Air hoses loop round a robot's wrist and need a fixed point just behind the turning tool flange.

Datum: the flange's axis and the front face of the fixed gearbox rim; z points to the tool.
- It may share two of the rim's M8 screws, at x, y = (0, 93) and (−31.8, 87.4).
- A hose clamp with an M8 post is to stand at y = 166, z = 84, on a face at x = −47, its post pointing to +x. It holds the hose's middle 65.5 mm off that face.
- Turning parts: a 170 mm neck from z = 1 and a 200 mm disc from z = 10.
- Hose pull: up to 50 N in any direction.
- Die spray, daily washing, heat from castings.
- 1,000 a year.

Only 10 mm is free in front of the rim, so the foot has to be sheet. At 3 mm, with button heads of 4.4, it stays 2.6 clear of the turning disc. An arc of 171.5 diameter cut into the foot passes round the neck with 0.75 to spare.

The foot runs outward from the two screws, past the disc's edge, and one bend turns it into a leg 32 wide and 98 high. The clamp's 9 mm hole sits at 84. The hose lies 65.5 off the leg's face, so the worst 50 N pull slants between the post and z, with a lever of √(84² + 65.5²) = 107. It bends the leg to 50 × 107 / 48 = 111 MPa, well under the yield of 304, about 210.

Stainless steel needs no paint, which hoses would rub off. The blank is laser-cut, bent once to a 3 mm inside radius and tumbled, so no sharp edge meets the hose.

CAD program (CadQuery, mm):

```python
"""Hose bracket. The origin lies at the middle of the leg's back, at x, y = (-50, 166) from the flange's axis; z = 0 and the axes' directions are the brief's."""

import math
import cadquery as cq

CLEAR = {4: 4.5, 5: 5.5, 6: 6.6, 8: 9, 10: 11, 12: 13.5, 16: 17.5, 24: 25}


def polar(radius, angle, centre):
    return (centre[0] + radius * math.cos(math.radians(angle)), centre[1] + radius * math.sin(math.radians(angle)))


FLANGE_PCD = 186
SHEET = 3
HOSE_BRACKET_TURN = -120
HOSE_BRACKET_LEG = (-50, 166)
HOSE_BRACKET_RISE = 84
HOSE_BRACKET_AXIS = (-HOSE_BRACKET_LEG[0], -HOSE_BRACKET_LEG[1])  # the flange's axis, seen from this program's origin
HOSE_BRACKET_SCREWS = [polar(FLANGE_PCD / 2, a - HOSE_BRACKET_TURN, HOSE_BRACKET_AXIS) for a in (-30, -10)]

# Sheet bent to an inside radius of one thickness
sheet = (
    cq.Workplane("XZ", origin=(0, 16, 0))
    .moveTo(0, HOSE_BRACKET_RISE + 14)
    .lineTo(0, 2 * SHEET)
    .tangentArcPoint((2 * SHEET, 0), relative=False)
    .lineTo(80, 0)
    .lineTo(80, SHEET)
    .lineTo(2 * SHEET, SHEET)
    .tangentArcPoint((SHEET, 2 * SHEET), relative=False)
    .lineTo(SHEET, HOSE_BRACKET_RISE + 14)
    .close()
    .extrude(126)
)

# Outline seen from above, its two outer corners rounded
outline = (
    cq.Workplane("XY")
    .polyline([(0, 16), (0, -16), (8, -16), (8, -100), (62, -100), (62, -66), (24, 16)])
    .close()
    .extrude(100)
    .edges(cq.selectors.BoxSelector((20, -70, 40), (70, 20, 60)))
    .fillet(10)
)

flange = cq.Workplane("XY").center(*HOSE_BRACKET_AXIS).circle(171.5 / 2).extrude(SHEET)
screws = cq.Workplane("XY").pushPoints(HOSE_BRACKET_SCREWS).circle(8.4 / 2).extrude(SHEET)
hose_hole = cq.Workplane("YZ").center(0, HOSE_BRACKET_RISE).circle(CLEAR[8] / 2).extrude(SHEET)

result = sheet.intersect(outline).cut(flange).cut(screws).cut(hose_hole)
```
